A stair-climbing hand truck rolls on two wheels, and its climbing unit hangs on the same axle. Design that axle, 60 a year.

All distances are from the truck's middle plane, the same on both sides.
- The climbing unit's side plates, 88 to 92 mm, have 20.3 mm holes.
- The frame's plates, 170 to 176 mm, have 20.3 mm holes.
- The wheel hubs, 190 to 265 mm, have ball bearings with a 20 mm bore. A 3 mm washer follows.
- The axle goes in from one side, and wheels must come off with hand tools.
- The loaded truck weighs 2.5 kN. On the flat this weight stands on the wheels; on stairs all of it can pass from the frame's plates to the side plates.
- Ends no farther out than 300 mm.
- Wet pavement; low mass is welcome.

Two cases bend the axle. On the wheels, 1,260 N acts about 52 mm outside the frame's plate, which gives 65 N m. On stairs the same force acts between plates 83 mm apart, and the 105 N m governs.

Drawn S355 tube, 20 mm outside with a 12 mm bore, has a section modulus of 684 mm³, so it sees 153 MPa against a yield of 355. A solid bar would be only 15 % stronger and half a kilogram heavier.

The tube keeps its drawn surface in the middle, where 20.3 mm holes accept it. Only the wheel seats, from 189 mm outward, are turned to 19.95 mm so that the bearings slide on by hand. A groove at 268 mm, 1.3 mm wide and 19 mm in diameter, takes a standard circlip outside the washer. It lies beyond the loaded length. The ends are at 275 mm, with 1 mm chamfers to lead into bearings and plates. Zinc plating handles the wet.

The part in build123d (millimetres):

```python
"""Axle."""

from build123d import *

LEAD = 1  # chamfer on shaft ends
SHAFT_D = 20
RUNNING_D = 19.95
CLIP_GROOVE_D = 19
CLIP_GROOVE_W = 1.3
AXLE_BORE = 12  # the axle is drawn tube
HUB_X = 190
HUB_L = 75
WHEEL_WASHER_T = 3
AXLE_CLIP_X = HUB_X + HUB_L + WHEEL_WASHER_T
AXLE_L = 2 * (AXLE_CLIP_X + 7)


def outline(corners):
    """A polygon from (x, y, corner radius)."""
    with BuildSketch() as sketch:
        with BuildLine():
            Polyline(*[c[:2] for c in corners], close=True)
        make_face()
        for x, y, r in corners:
            if r:
                fillet(sketch.vertices().sort_by_distance((x, y, 0))[0], r)
    return sketch.sketch


def half_section(points):
    """Half the section of a round piece, from (radius, z)."""
    return Plane.XZ * outline([(r, z, 0) for r, z in points])


def clip_groove(z):
    return half_section([(CLIP_GROOVE_D / 2, z), (SHAFT_D, z), (SHAFT_D, z + CLIP_GROOVE_W), (CLIP_GROOVE_D / 2, z + CLIP_GROOVE_W)])


AXLE_GROOVES, AXLE_SEAT_X = (-AXLE_CLIP_X - CLIP_GROOVE_W, AXLE_CLIP_X), HUB_X - 1

r = RUNNING_D / 2
half = [(SHAFT_D / 2, AXLE_SEAT_X), (r, AXLE_SEAT_X), (r, AXLE_L / 2 - LEAD), (r - LEAD, AXLE_L / 2), (AXLE_BORE / 2, AXLE_L / 2)]
with BuildPart() as axle:
    revolve(half_section(half + [(x, -z) for x, z in half[::-1]]), Axis.Z)
    for z in AXLE_GROOVES:
        revolve(clip_groove(z), Axis.Z, mode=Mode.SUBTRACT)

result = axle.part
```
